In our vortex cooler, air spins up this tube to the hot valve. Heights are from the floor of the body's socket.

- Body, stainless: socket 14.06 mm, 12 deep; below it an 11 mm bore continues for 7 mm. Permanent, airtight joint.
- Riser post: 14.5 mm bore, from 52 to 82.
- Tube nut: M14 x 1, from 82 to 94.5, drawn down on the post.
- Valve body, brass: M14 x 1 from 99 to 111.2, then a plain 13 mm bore to its floor at 113. It clamps other parts, not the tube.
- Brake: a springy sheet cross inside the bore, from 100 to 112. Two ears at its top, 2.4 mm wide together and 3 high, reach 6.3 mm from the axis and stop it turning.

The spin needs nine bores of length or more. Loads: 10.3 bar, 130 °C and 2.1 kN of pull. Quantity: 1,500 a year.

Drawn 304 tube, 14 x 11 mm, already fits the neighbours, so only its ends are machined. Stainless also suits a furnace-brazed joint with the body. The chamfers leave 11 mm of braze: 2,100/(π x 14 x 11) = 4 MPa.

At 112 mm long, it leaves 112 + 7 − 12 = 107 mm for the spin below the brake, nearly ten bores. The end stops 1 mm short of the valve's floor, so the valve body cannot bottom.

One M14 x 1 thread, from 80 to 108 mm, serves nut and valve body. It starts 2 mm below the tube nut, which can therefore draw tight. A fine thread spares the wall: at its root, 12.8 over 11 mm, the pull gives 2,100/34 = 62 MPa, low for 304.

The last 4 mm are turned to 12.6 mm to enter the valve's untapped 13 mm bore. A notch 3 mm wide and 3 deep, through one side only, holds the brake's ears.

The model, in CadQuery:

```python
"""Hot tube."""

import cadquery as cq

EDGE = 0.3
LEAD_IN = 0.5
HOT_D = 14
HOT_BORE = 11
HOT_L = 112
HOT_NOSE_D = 12.6
HOT_NOSE_L = 4
NOTCH_W = 3
NOTCH_DEPTH = 3

tube = (
    cq.Workplane("XY")
    .circle(HOT_D / 2)
    .extrude(HOT_L - HOT_NOSE_L)
    .edges("%CIRCLE")
    .chamfer(LEAD_IN)
    .faces(">Z")
    .workplane()
    .circle(HOT_NOSE_D / 2)
    .extrude(HOT_NOSE_L)
    .faces(">Z")
    .workplane()
    .hole(HOT_BORE)
    .faces(">Z")
    .edges(cq.selectors.RadiusNthSelector(0))
    .chamfer(EDGE)
)

notch = cq.Workplane("XY", origin=(0, 0, HOT_L - NOTCH_DEPTH)).box(
    HOT_D, NOTCH_W, NOTCH_DEPTH, centered=(False, True, False)
)

result = tube.cut(notch)
```
